A greeter robot needs the front of its chest, which carries a touch-screen tablet and closes round shoulders and waist. Heights are from the floor, y is backward from the robot's middle. The tablet is 222 x 172 mm, leans back 13 degrees and has its back's centre at y = -127, z = 1,200. It takes four M4 screws on a 75 mm square, from brackets behind the wall. Its sockets lie in a row up to 9 mm high, reaching 42 mm to either side at most, 62 mm below its centre along its face.

The rear half meets this one at y = 0. The upper arms turn beyond x = ±166, but the forearms reach in to x = ±158. The head's rim turns above z = 1,315, round a fixed neck cover 144 mm across, whose underside is at z = 1,314. The hips, 108 mm in half width, reach up inside to z = 1,062. A 6 mm microphone sits on the centreline at z = 1,073. A guest's push of 88 N may land on the tablet. The chest must come off with head and arms fitted. Yearly need: 200.

The push on the tablet goes straight through the wall into the brackets, so the shell only has to hold its shape. Vacuum-formed ABS of 3 mm does that with one low-cost tool. The half opens backward, with walls that lean in from the parting.

A flat seat, tilted by 13 degrees, blends into the rounded chest, so the tablet lies on it without packing. It has four 4.5 mm holes for the M4 screws. A routed window of 96 x 24 mm leaves at least 6 mm round the row of sockets for plugs.

I trim the sides at x = ±164, 2 mm short of the upper arms, and the collar at z = 1,313, 1 mm under the neck cover and 2 mm under the head. So the piece slides out forward past them all while the arms hang. Arms raised in front must be lowered first, as each forearm then stands 6 mm into its way. The lower edge, at z = 1,038, overlaps the hips by 24 mm. It has a wide notch in the middle and a small one on each side, with a shallow flute above each small one; these are styling.

CAD program (build123d, mm):

```python
"""Chest front."""

import functools
import math
from bisect import bisect
from itertools import accumulate
from build123d import *

FRONT, BACK = -1, 1
CHEST_WALL = 3
BOND = 0.08  # a bond line, and what each half stands back from the parting
DRAFT, DRAFT_RUN = 2, 25  # the halves lean in from the parting
CHEST_Z = 1038
COLLAR_Z = 1313
EAR_Z = 1393
SEAM_X = 164
EAR_R = 40
BASE_ROWS = [(0, 277, 276, 270, 2), (34, 280, 280, 272, 2), (80, 281, 283, 271, 2), (112, 275, 281, 257, 2), (140, 261, 270, 236, 2), (175, 237, 250, 207, 2.1),
             (215, 211, 216, 171, 2.35), (265, 193, 178, 138, 2.7), (325, 187, 151, 121, 3), (405, 185, 140, 117, 3.1), (480, 178, 133, 113, 3.1),
             (532, 167, 128, 108, 3), (570, 160, 125, 104, 3)]
HIP_ROWS = [(485, 159, 121, 101, 3), (532, 161, 122, 102, 3), (570, 165, 126, 108, 3), (625, 170, 132, 118, 3), (695, 174, 136, 122, 3), (755, 169, 132, 124, 2.9),
            (805, 165, 130, 124, 2.8), (855, 153, 126, 118, 2.7), (895, 130, 120, 111, 2.5), (935, 111, 111, 107, 2.3), (975, 107, 104, 108, 2.3),
            (1030, 108, 101, 109, 2.3), (1090, 108, 101, 109, 2.3)]
CHEST_ROWS = [(1005, 112, 105, 113, 2.3), (1038, 115, 108, 116, 2.3), (1065, 119, 114, 116, 2.45), (1105, 124, 126, 116, 2.75), (1150, 130, 132, 115, 3.3),
              (1200, 132, 123, 112, 3.7), (1250, 132, 112, 107, 3.7), (1280, 128, 103, 97, 3.3), (1295, 116, 90, 85, 2.8), (1305, 98, 78, 76, 2.3),
              (1313, 76, 68, 68, 2), (1326, 63, 62, 62, 2), (1350, 60, 60, 60, 2)]
SHOULDER_ROWS = [(1005, 70, 70, 2), (1038, 98, 75, 2), (1100, 138, 80, 2), (1148, 164, 80, 2.1), (1190, 198, 76, 2.4), (1235, 212, 74, 2.8), (1272, 202, 67, 2.8),
                 (1290, 184, 57, 2.5), (1299, 160, 46, 2.2), (1304, 122, 40, 2), (1312, 72, 38, 2), (1326, 36, 36, 2), (1350, 34, 34, 2)]
UPPER_ARM_ROWS = [(0, 135, 1302, 135, 1149, 62, 2.15), (1, 165, 1298, 165, 1148, 56, 2.15), (2, 195, 1289, 169, 1143, 54, 2.25), (3, 221, 1268, 171, 1136, 51, 2.3),
                  (4, 235, 1236, 172, 1127, 47, 2.4), (5, 233, 1190, 172, 1114, 42, 2.4), (6, 226, 1125, 171, 1086, 36, 2.4), (7, 222, 1045, 170, 1035, 31, 2.4),
                  (8, 221, 968, 170, 968, 28, 2.4), (8.5, 221, 930, 170, 930, 28, 2.4)]
FOREARM_ROWS = [(-25, 167, 224, 31, 2.4), (0, 166, 225, 33, 2.4), (20, 164, 231, 42, 2.4), (55, 160, 243, 55, 2.3), (100, 158, 251, 66, 2.2), (140, 161, 253, 67, 2.1),
                (180, 168, 251, 59, 2.1), (212, 177, 244, 46, 2), (236, 189, 234, 29, 2), (247, 200, 223, 14, 2), (250, 208, 215, 4, 2)]
HEAD_ROWS = [(-30, 104, 104, 124, 116), (0, 107, 107, 127, 119), (30, 104, 104, 124, 116), (60, 95, 95, 111, 107), (85, 81, 80, 92, 92), (104, 62, 62, 68, 70),
             (113, 50, 50, 53, 54), (124, EAR_R, EAR_R, EAR_R, EAR_R), (160, EAR_R, EAR_R, EAR_R, EAR_R)]
SHIN_GROOVE = [(340, 0, 16), (380, 7, 24), (445, 18, 40), (532, 24, 52), (570, 24, 52)]  # z, depth, half width
THIGH_GROOVE = [(485, 25, 55), (532, 25, 55), (620, 21, 55), (700, 12, 50), (760, 0, 40)]
THIGH_CREASE = (4, 18)  # depth and half width of the crease in which the thighs meet
BACK_GROOVE = 0.35  # share of the grooves' depth behind
SHIN_PANEL = [(100, 168, 27), (145, 152, 27), (210, 120, 9), (285, 103, 5), (385, 97, 5), (480, 95, 5)]  # z, half length and depth of the sunk side panel
HIP_PANEL = [(640, 90), (750, 92), (830, 86), (880, 78), (935, 68), (1000, 68), (1040, 76)]
PANEL_DEPTH, SHIN_PANEL_Z, HIP_PANEL_Z = 5, (140, 476), 658
GROIN = [(-24, 713), (0, 703), (24, 713), (44, 738), (66, 764), (102, 791), (144, 810), (180, 818)]  # x, z of the crease
BELLY = [(-55, 894), (0, 904), (55, 894), (88, 872), (115, 836), (140, 790)]  # x, z of the crease at which the belly starts to swell
GROIN_DEPTH, BELLY_SWELL = 9, 18
BROW_W, BROW_Z, BROW_RISE = 92, 27, 5
TABLET_W = 222
TABLET_TILT = 13
PAD_Y = -127
PAD_Z = 1200
BACK_PAD_Y, BACK_PAD_W, BACK_PAD_Z = 112, 180, (1105, 1255)
HATCH_Y = 112
HATCH_W = 200
HATCH_H = 190
HATCH_Z = 390
NOTCH_W, NOTCH_H, SIDE_NOTCH_X, SIDE_NOTCH_W, SIDE_NOTCH_H = 124, 13, 91, 14, 11  # in the chest's lower edge
FLUTE_TURN, FLUTE_SPREAD, FLUTE_DEPTH, FLUTE_FADE = 39, 10, 2.5, (1065, 1115)  # a flute runs up from each side notch
MIC_D, MIC_Z = 6, 1073
VESA = 75  # VESA MIS-D 75, M4
PORT_DROP, PORT_WINDOW = 62, (96, 24)  # the tablet's row of sockets, and the chest's window behind it
CLEAR = {2: 2.4, 3: 3.4, 4: 4.5, 5: 5.5, 6: 6.6, 8: 9}


def along(rows, s):
    """The row at s, on smooth curves that pass through the given rows and never overshoot them."""
    s = min(max(s, rows[0][0]), rows[-1][0])
    k = min(bisect(rows, s, key=lambda row: row[0]) - 1, len(rows) - 2)
    h = rows[k + 1][0] - rows[k][0]
    t, out = (s - rows[k][0]) / h, []
    for i in range(1, len(rows[0])):
        before, here, after = [(rows[j + 1][i] - rows[j][i]) / (rows[j + 1][0] - rows[j][0]) for j in (max(k - 1, 0), k, min(k + 1, len(rows) - 2))]
        p, q = [2 * a * here / (a + here) if a * here > 0 else 0 for a in (before, after)]
        out.append((1 + 2 * t) * (1 - t) ** 2 * rows[k][i] + t * (1 - t) ** 2 * h * p + t * t * (3 - 2 * t) * rows[k + 1][i] + t * t * (t - 1) * h * q)
    return out


def ease(value, start, end):
    """Runs smoothly from 0 at start to 1 at end."""
    t = min(max((value - start) / (end - start), 0), 1)
    return t * t * (3 - 2 * t)


def blend(a, b, size):
    """The larger of two radii, with a fillet where they meet."""
    return max(a, b) + max(size - abs(a - b), 0) ** 2 / (4 * size)


def reach(c, s, half, depth, n):
    return ((abs(c) / half) ** n + (abs(s) / depth) ** n) ** (-1 / n)


def oval(turn, half, depth, n):
    """The point of a half oval at a turn from 0 (the +x edge) to pi."""
    c, s = half * math.cos(turn), depth * math.sin(turn)
    return c * reach(c, s, half, depth, n), s * reach(c, s, half, depth, n)


def legs(rows, groove, z, turn, side):
    """A section through both legs, and how deep the groove between them is there."""
    half, front, back, n = along(rows, z)
    x, d = oval(turn, half, front if side == FRONT else back, n)
    deep, wide = along(groove, z)
    return x, d, deep * ease(abs(x), wide, 0) * (1 if side == FRONT else BACK_GROOVE)


def base_skin(z, turn, side):
    x, d, groove = legs(BASE_ROWS, SHIN_GROOVE, z, turn, side)
    d -= groove
    # sunk side panel
    (length, deep), (low, high) = along(SHIN_PANEL, z), SHIN_PANEL_Z
    edge, fade = length * (1 if side == FRONT else 0.8), 1.3 * deep + 1.5
    x -= math.copysign(deep, x) * ease(d, edge + fade, edge - fade) * ease(z, high + 8, high - 8) * ease(z, low - 7, low + 7) * ease(abs(x), 110, 140)
    if side == BACK:  # flat seat of the hatch
        d += (HATCH_Y - d) * ease(abs(x), HATCH_W / 2 + 40, HATCH_W / 2 + 8) * ease(abs(z - HATCH_Z), HATCH_H / 2 + 42, HATCH_H / 2 + 8)
    return x, side * d, z


def hip_skin(z, turn, side):
    x, d, groove = legs(HIP_ROWS, THIGH_GROOVE, z, turn, side)
    groin, belly = along(GROIN, abs(x))[0], along(BELLY, abs(x))[0]
    crease = THIGH_CREASE[0] * max(1 - abs(x) / THIGH_CREASE[1], 0) * (side == FRONT)
    d -= (groove + crease) * ease(z, groin + 30, groin - 30)
    # groin crease and belly
    lift = -GROIN_DEPTH * max(1 - (math.hypot(z - groin, 8) - 8) / 55, 0) ** 2 * ease(abs(x), 215, 90)
    if side == FRONT:
        lift += BELLY_SWELL * (1 - min(max(1 - blend(belly - z, 0, 6) / 50, 0), 1) ** 2) * ease(z, groin - 10, groin + 110) * ease(abs(x), 150, 50) * ease(d, 10, 80)
    x, d = [v * (1 + lift / math.hypot(x, d)) for v in (x, d)]
    # sunk side panel
    edge = along(HIP_PANEL, z)[0] * (1 if side == FRONT else 0.9)
    x -= math.copysign(PANEL_DEPTH, x) * ease(d, edge + 8, edge - 8) * ease(z, HIP_PANEL_Z - 8, HIP_PANEL_Z + 8) * ease(abs(x), 40, 70) * ease(z, 1030, 990)
    return x, side * d, z


def chest_skin(z, turn, side):
    (half, front, back, n), (span, thick, m) = along(CHEST_ROWS, z), along(SHOULDER_ROWS, z)
    depth = front if side == FRONT else back
    way = math.atan2(depth * math.sin(turn), blend(half, span, 30) * math.cos(turn))
    c, s = math.cos(way), math.sin(way)
    r = blend(reach(c, s, half, depth, n), reach(c, s, span, thick, m), 12)
    if side == FRONT:
        r -= FLUTE_DEPTH * ease(abs(math.degrees(min(turn, math.pi - turn)) - FLUTE_TURN), FLUTE_SPREAD, 0) * ease(z, *FLUTE_FADE[::-1])
    x, d = c * r, s * r
    if side == FRONT:  # sloping seat of the tablet
        seat = -PAD_Y - (z - PAD_Z) * math.tan(math.radians(TABLET_TILT))
        d += (seat - d) * ease(abs(x), TABLET_W / 2 + 22, TABLET_W / 2 - 8) * ease(z, 1050, PAD_Z - 76) * ease(z, 1303, PAD_Z + 74) * ease(d, 30, 80)
    else:  # flat for the stop button and the speakers
        low, high = BACK_PAD_Z
        d += (BACK_PAD_Y - d) * ease(abs(x), BACK_PAD_W / 2 + 32, BACK_PAD_W / 2 + 4) * ease(z, low - 45, low - 4) * ease(z, high + 35, high + 4) * ease(d, 30, 80)
    return x, side * d, z


def upper_arm_skin(station, turn, side):
    x_out, z_out, x_in, z_in, depth, n = along(UPPER_ARM_ROWS, station)
    u, d = oval(turn, 1, depth, n)
    d *= 1 + 0.18 * u * ease(station, 6, 2)  # the shoulder is fuller than the armpit
    return (x_out + x_in + u * (x_out - x_in)) / 2, side * d, (z_out + z_in + u * (z_out - z_in)) / 2


def forearm_skin(drop, turn, side):
    inner, outer, depth, n = along(FOREARM_ROWS, drop)
    x, d = oval(turn, (outer - inner) / 2, depth, n)
    return (outer + inner) / 2 + x, side * d, -drop


def head_skin(x, turn, side):
    top, under, front, back = along(HEAD_ROWS, abs(x))
    z, d = (top - under + math.cos(turn) * (top + under)) / 2, math.sin(turn) * (front if side == FRONT else back)
    if side == FRONT:  # raised forelock, which ends in the brow
        brow = BROW_Z + 18 * (2 * x / BROW_W) ** 2
        lift = BROW_RISE * ease(abs(x), BROW_W / 2 + 10, BROW_W / 2 - 6) * ease(z, brow - 5, brow + 6) * ease(z, 95, 45)
        z, d = [v * (1 + lift / math.hypot(z, d)) for v in (z, d)]
    return x, side * d, z + EAR_Z


LOFTS = {base_skin: (4, 555, 7), hip_skin: (497, 1085, 7), chest_skin: (1015, 1346, 6), head_skin: (-156, 156, 5), upper_arm_skin: (0.3, 8.4, 6), forearm_skin: (-20, 250, 5)}


def section_points(skin, s, turns, side):
    """Points of one section, with the draft of the forming tool."""
    leans = []
    for edge in (0, math.pi):
        run = Vector(skin(s + 0.01, edge, side)) - Vector(skin(s - 0.01, edge, side))
        out = Vector(run.Z, 0, -run.X).normalized()
        leans.append(tuple(out * math.copysign(1, out.dot(Vector(skin(s, edge, side)) - Vector(skin(s, math.pi - edge, side))))))
    points = []
    for turn in turns:
        p = skin(s, turn, side)
        lean = math.tan(math.radians(DRAFT)) * DRAFT_RUN * (1 - math.exp(-abs(p[1]) / DRAFT_RUN)) * math.cos(turn) ** 2 * (skin is not head_skin)
        points.append([v - lean * o for v, o in zip(p, leans[turn > math.pi / 2])])
    return points


def inward(a, b, c, d, sense):
    """The unit normal of the skin between its neighbours a, b across and c, d along."""
    u, v = [q - p for p, q in zip(a, b)], [q - p for p, q in zip(c, d)]
    n = [u[i - 2] * v[i - 1] - u[i - 1] * v[i - 2] for i in range(3)]
    return [sense * w / math.hypot(*n) for w in n]


def sense_of(skin, side):
    """The sign that turns a skin's normals inward: the body's sections rise, those of head and arms run the other way."""
    return -side if skin in (base_skin, hip_skin, chest_skin) else side


@functools.cache
def net(skin, side):
    """A half skin as rows of points with their inward normals, evenly spaced over its surface."""
    start, end, step = LOFTS[skin]
    fine = [start + (end - start) * k / 400 for k in range(401)]
    run = [0, *accumulate(max(math.dist(skin(a, t, side), skin(b, t, side)) for t in (0, 0.8, math.pi / 2, math.pi)) for a, b in zip(fine, fine[1:]))]
    count, table = round(run[-1] / step), list(zip(run, fine))
    levels = [along(table, run[-1] * k / count)[0] for k in range(count + 1)]
    girth = max(sum(math.dist(skin(s, k * math.pi / 20, side), skin(s, (k + 1) * math.pi / 20, side)) for k in range(20)) for s in levels)
    last = 2 * round(girth / step / 2)
    grid = [section_points(skin, s, [k * math.pi / last for k in range(last + 1)], side) for s in levels]
    return [[(p, inward(row[max(k - 1, 0)], row[min(k + 1, last)], grid[max(i - 1, 0)][k], grid[min(i + 1, count)][k], sense_of(skin, side))) for k, p in enumerate(row)]
            for i, row in enumerate(grid)]


def spot(skin, s, degrees, side):
    """A plane that touches the skin, its z pointing out."""
    turn, e = math.radians(degrees), (LOFTS[skin][1] - LOFTS[skin][0]) / 500
    a, p, b = section_points(skin, s, [turn - 0.01, turn, turn + 0.01], side) if degrees else [skin(s, t, side) for t in (-0.01, 0, 0.01)]
    return Plane(tuple(p), x_dir=None if degrees else (0, 1, 0), z_dir=tuple(inward(a, b, skin(s - e, turn, side), skin(s + e, turn, side), -sense_of(skin, side))))


def under(rows, depth, tip=None, rim=0):
    """The rows moved depth under the skin. Their ends lie at y = rim, and the first and the last row stay flat."""
    moved = [[(p[0] + n[0] * depth, p[1] + n[1] * depth if 0 < k < len(row) - 1 else rim, p[2] + n[2] * depth) for k, (p, n) in enumerate(row)] for row in rows]
    for i in (0, -1):
        a, b = Vector(rows[i][0][0]), Vector(rows[i][-1][0])
        across = Vector(b.Z - a.Z, 0, a.X - b.X).normalized()
        if (b - a).length < 10:  # a closed tip sinks with the wall
            a += Vector(0, 0, depth if tip is None else tip)
        moved[i] = [tuple(Vector(p) - across * across.dot(Vector(p) - a)) for p in moved[i]]
    return moved


def spline(points):
    return Edge.make_spline(points, parameters=list(range(len(points))))


def half_shell(skin, side, outer, inner):
    """The wall between two depths under the skin, up to its parting."""
    pairs = zip(*[under(net(skin, side), depth, rim=side * BOND) for depth in (outer, inner)])
    return Solid.make_loft([Wire([Edge.make_line(b[0], a[0]), spline(a), Edge.make_line(a[-1], b[-1]), spline(b[::-1])]) for a, b in pairs])


def trim(x=(-400, 400), y=(-400, 400), z=(-400, 1600)):
    """Trims the piece to these limits."""
    block(x, y, z, Mode.INTERSECT)


def block(x, y, z, mode=Mode.ADD):
    """A box between these limits."""
    with Locations((min(x), min(y), min(z))):
        Box(abs(x[1] - x[0]), abs(y[1] - y[0]), abs(z[1] - z[0]), align=Align.MIN, mode=mode)


def pierce(holes, depth=12):
    """Drills through a shell: each hole is a plane on the skin and a diameter."""
    add([Solid.make_cylinder(d / 2, depth + 6, plane.offset(-depth)) for plane, d in holes], mode=Mode.SUBTRACT)


PAD = Plane((0, PAD_Y, PAD_Z), x_dir=(1, 0, 0), z_dir=(0, -math.cos(math.radians(TABLET_TILT)), math.sin(math.radians(TABLET_TILT))))
VESA_HOLES = [(x * VESA / 2, y * VESA / 2) for x in (-1, 1) for y in (-1, 1)]
MIC = spot(chest_skin, MIC_Z, 90, FRONT)
CHEST_FRONT_HOLES = [(PAD.shift_origin(PAD.from_local_coords(at)), CLEAR[4]) for at in VESA_HOLES] + [(MIC, MIC_D)]


def chest_notch():
    with BuildSketch() as notch:
        with Locations((0, CHEST_Z)):
            Rectangle(NOTCH_W, 2 * NOTCH_H)
        fillet(notch.vertices(), NOTCH_H - 3)
    return notch.sketch


def side_notch(way):
    with BuildSketch() as notch:
        with Locations((way * SIDE_NOTCH_X, CHEST_Z)):
            SlotOverall(2 * SIDE_NOTCH_H, SIDE_NOTCH_W, rotation=90)
    return notch.sketch


def port_window():
    with BuildSketch() as window:
        with Locations((0, PAD.from_local_coords((0, -PORT_DROP)).Z)):
            RectangleRounded(*PORT_WINDOW, 6)
    return window.sketch


with BuildPart() as shell:
    add(half_shell(chest_skin, FRONT, 0, CHEST_WALL))
    trim(x=(-SEAM_X, SEAM_X), z=(CHEST_Z, COLLAR_Z))
    for opening in (chest_notch(), side_notch(1), side_notch(-1), port_window()):
        extrude(Plane.XZ * opening, 200, mode=Mode.SUBTRACT)
    pierce(CHEST_FRONT_HOLES)

result = shell.part
```
